- Sits on the end of a wafer fork's left prong, where it carries the edge of a 300 mm wafer, 0.775 mm thick, and stops it from sliding forward.
- Datum: axis of an M1.6 thread in the prong, at its flat top face; x points out along the prong.
- Prong: aluminium, 2 mm thick, 10 mm wide at its end, which is a square face at x = 2.6 mm. It offers no other hole.
- Wafer centre: x −129.4, y −85 mm. Its underside is 0.88 mm up at the rim, and the stop's circle has a radius of 150.9 mm.
- Screw: 3 mm long, 1.8 mm of it in the prong; head 5 mm across, 1 mm high, not to stand proud.
- Room above the prong: 2.8 mm.
- Braking load: 1.26 N. Wafers up to 100 °C.
- Only the wafer's outer 3 mm may be touched, without metal or loose fibres.
- Yearly need: 200.

With a single thread to hold it, the block could turn. A lip 0.8 mm thick and 0.8 mm deep therefore hangs over the prong's square end. Pushed against that face, it sets the stop lengthwise and keeps the block straight; the screw's friction takes braking.

The block is 22 × 10 mm and 2.2 mm high. Its ramp rises at 1.5° from about 0.5 to 0.9 mm, so the wafer touches by its rim alone. The stop follows the wafer's circle, which makes it longer on the outer side. It is upright for 0.4 mm, just past the middle of the rim, then leans back 30° to guide the wafer in.

The screw head sinks flush in a 5.3 mm counterbore. That leaves 0.75 mm of wall to the stop's top edge, thin but lightly loaded.

Unfilled PPSU takes the heat and has no fibres to shed. It is milled from plate, as 200 a year don't repay a mould.

CAD program (build123d, mm):

```python
"""Tip block left."""

from math import radians, tan
from build123d import *

WAFER_D = 300
POCKET_PLAY = 0.9
POCKET_R = WAFER_D / 2 + POCKET_PLAY
SUPPORT_H = 2.2
SEAT_H = 0.9  # above the plate, at the foot of the stops; a sagging wafer clears the plate by 0.5
SEAT_SLOPE = 1.5  # the seat is part of a cone about the wafer's axis, so that only the wafer's rim touches
STOP_FOOT_H = 0.4  # upright to the middle of the wafer's rim, so that braking can't make it climb
LEAD_IN_ANGLE = 30  # from upright, above the foot: it gathers a wafer that lies 1.6 too far forward
TIP_X = 132
TIP_SPAN = 180
TIP_W = 10
CROWN_R = 158  # where the section below ends; the block's top is flat on both sides of it
BLOCK_L = 22
BLOCK_CORNER_R = 0.5
LIP_T = 0.8
LIP_H = 0.8
TIP_SCREW_INSET = 2.6  # from the prong's end
TIP_SCREW_X = TIP_X - TIP_SCREW_INSET
TIP_SCREW_Y = (TIP_SPAN - TIP_W) / 2
SCREW_D = 1.6
SCREW_HEAD_D = 5
SCREW_HEAD_H = 1
SCREW_PLAY = 0.3  # round shank and head: the screw only clamps, the lip sets the block lengthwise
SCREW_HOLE_D = SCREW_D + SCREW_PLAY
COUNTERBORE_D = SCREW_HEAD_D + SCREW_PLAY


def seat_height(radius):
    return SEAT_H - (POCKET_R - radius) * tan(radians(SEAT_SLOPE))


def stop_radius(height):
    """On the lead-in of a stop, at that height above the plate."""
    return POCKET_R + (height - SEAT_H - STOP_FOOT_H) * tan(radians(LEAD_IN_ANGLE))


def pocket_section(rim_h, rim_r):
    """Half section of the wafer's room: the seat's cone, the stop with its lead-in, and the top from there out to rim_r."""
    clear = SUPPORT_H + 1
    inner_r = POCKET_R - BLOCK_L
    with BuildSketch(Plane.XZ) as section:
        Polygon((inner_r, seat_height(inner_r)), (POCKET_R, SEAT_H), (POCKET_R, SEAT_H + STOP_FOOT_H),
                (stop_radius(rim_h), rim_h), (rim_r, SUPPORT_H), (rim_r, clear), (inner_r, clear), align=None)
    return section.sketch


def block_outline():
    """The screw's axis is the origin."""
    with BuildSketch() as outline:
        with Locations((TIP_SCREW_INSET + LIP_T, 0)):
            Rectangle(BLOCK_L, TIP_W, align=(Align.MAX, Align.CENTER))
        fillet(outline.vertices(), BLOCK_CORNER_R)
    return outline.sketch


to_wafer = Location((-TIP_SCREW_X, -TIP_SCREW_Y, 0))
section = pocket_section(SUPPORT_H, CROWN_R).moved(to_wafer)
with BuildPart() as block:
    extrude(block_outline(), amount=SUPPORT_H)
    with BuildSketch():  # the lip is pushed against the prong's end: it sets the stop, and keeps the block from turning
        add(block_outline())
        split(bisect_by=Plane.YZ.offset(TIP_SCREW_INSET))
    extrude(amount=-LIP_H)
    revolve(section, Axis.Z.located(to_wafer), mode=Mode.SUBTRACT)
    with Locations((0, 0, SUPPORT_H)):
        CounterBoreHole(SCREW_HOLE_D / 2, COUNTERBORE_D / 2, SCREW_HEAD_H)

result = block.part
```
